- Gives a size 25 linear rail a straight, accurate bed on a welded 4 mm wall that is itself neither flat nor straight.
- Datum: the middle of the rail's length on the wall's face; x along, y up, z out of the wall.
- Rail: 23 wide, 1,352 long, back face at z = 7. M6 × 16 screws at 60 pitch, 22 in all, reach 7 beyond that face.
- A closed slot end stands 679 from the datum at one end. A 40 mm angle head must finish the bed there after welding.
- The wall has clearance behind each screw.
- The rail carries about 1 kN of weight downward. A jammed carriage may pull one 59 mm block sideways with an estimated 8.4 kN.
- It has to serve on a left or a right wall.
- 80 a year.

Machining a long thin wall isn't practical, so a bar is welded on and only the bar is machined. It is sawn from bright flat S355, 32 × 10, and milled in the welded frame, after the heat has done its harm.

The cut is 3 deep and leaves a 7 mm floor, which is just what the screws reach. Below the rail a strip 4.5 wide stays at full height. This shoulder sets the rail straight and takes the weight, so the screws don't work in shear.

The bar is 1,298 long. It ends 30 short of the slot's end, where the angle head needs room to run out, and the rail overhangs it by 27 at each end. Length and holes are symmetrical, so one piece fits either wall.

The model, in build123d:

```python
"""Rail seat."""

from build123d import *

SLOT_END = -655
SEAT_W, SEAT_T, SEAT_LIP = 32, 10, 3  # a bar on the slot's wall, milled for the rail after welding
RAIL_X = 24
RAIL_W = 23
SEAT_START = SLOT_END + 30  # room for the cutter to run out in a 40 mm angle head
RAIL_HOLES = [RAIL_X + 60 * (k - 10.5) for k in range(22)]
X, Y, Z = Vector(1, 0, 0), Vector(0, 1, 0), Vector(0, 0, 1)
DOWN = (Align.CENTER, Align.CENTER, Align.MAX)


def facing(point, way, x_dir=None):
    """A place at a point, with its z along way."""
    way = Vector(way)
    return Location(Plane(point, x_dir or (Y if abs(way.X) > 0.5 else X), way))


def block(x, y, z, mode=Mode.ADD):
    """A box between the limits given on each axis."""
    with Locations((sum(x) / 2, sum(y) / 2, sum(z) / 2)):
        Box(abs(x[1] - x[0]), abs(y[1] - y[0]), abs(z[1] - z[0]), mode=mode)


def holes(points, out, d, depth):
    """Holes from points on a face that looks along out."""
    with Locations(*(facing(p, out) for p in points)):
        Cylinder(d / 2, depth, align=DOWN, mode=Mode.SUBTRACT)


def seat_bar(middle, lip):
    """Its back is on z = 0; under y = lip it keeps a shoulder. Its ends are alike, so that it serves on either wall."""
    x = (SEAT_START - middle, middle - SEAT_START)
    block(x, (-SEAT_W / 2, SEAT_W / 2), (0, SEAT_T))
    block(x, (lip, SEAT_W / 2), (SEAT_T - SEAT_LIP, SEAT_T), Mode.SUBTRACT)


with BuildPart() as p:
    seat_bar(RAIL_X, -RAIL_W / 2)
    holes([(x - RAIL_X, 0, SEAT_T) for x in RAIL_HOLES], Z, 6, SEAT_T)

result = p.part
```
